- Guides a robot's cable bundle through its hollow first joint and keeps it off the spinning parts.
- Datum: the face where the turning column meets the gear's output. Up is toward the gear.
- Column, below the datum: a 33.92 mm hole through 10 mm of aluminium, with a recess 48.2 mm across and 2.6 mm deep at its top. The gear's output face closes the recess.
- Gear and pulley, from 0 to 78 mm above: a 36 mm bore, which from 19 mm up turns at up to 4,500 rpm.
- Cables: twelve, of 3.6 to 5 mm, side by side within a circle of about 25 mm. They twist up to 170° each way and must not chafe.
- Grommet: a rubber disc, 29.6 mm across and 5 mm thick, with a hole for each cable. It is pressed into the piece's lower end, from 5.6 to 10.6 mm below the datum, and shuts the robot's base off from the paint booth.
- The piece turns with the column and carries no other load.
- 300 are needed each year.

Two bores set the wall. The spinning one is 36 mm and the cables fill a circle of about 25 mm. A tube of 34 mm outside and 29 mm inside clears the gear by 1 mm a side and has a 2.5 mm wall. Its bore squeezes the grommet by 0.3 mm a side.

It reaches 94 mm up from its flange, so it ends about 16 mm above the pulley and the cables can't touch the rim. At the bottom it stands about 1 mm out of the column. Both mouths are chamfered inside.

Acetal slides well on cable jackets and turns cleanly from bar. The tube is 0.08 mm oversize in the column's hole. Plastic can creep and lose that grip, so a flange 48 mm across and 2.5 mm thick lies shut in the recess, with 0.1 mm of play.

The part in build123d (millimetres):

```python
"""J1 sleeve. Its origin lies on the flange's upper face, 0.1 mm below the datum."""

from build123d import *

LEAD_IN = 0.5


def spin(corners, at=Location(), mode=Mode.ADD):
    """Revolves (diameter, height) corners about a plane's normal."""
    with BuildSketch(Plane(at * Rot(90, 0, 0))) as section:
        add(Face(Wire.make_polygon([(d / 2, z) for d, z in corners])))
    revolve(section.sketch, Axis(at), mode=mode)


SLEEVE_1 = (29, 34, 48, 2.5, 94, 11)  # bore, tube, flange, flange thickness, length, nose


def sleeve_outline(sizes):
    """Lines the hollow reducer and the hole behind it, so that the cables don't chafe."""
    hole, tube, flange, thick, length, nose = sizes
    return ((hole + 1, -nose), (tube - 2 * LEAD_IN, -nose), (tube, LEAD_IN - nose), (tube, -thick), (flange, -thick), (flange, 0), (tube, 0), (tube, length - LEAD_IN),
            (tube - 2 * LEAD_IN, length), (hole + 1, length), (hole, length - 0.5), (hole, 0.5 - nose))


with BuildPart() as sleeve:
    spin(sleeve_outline(SLEEVE_1))

result = sleeve.part
```
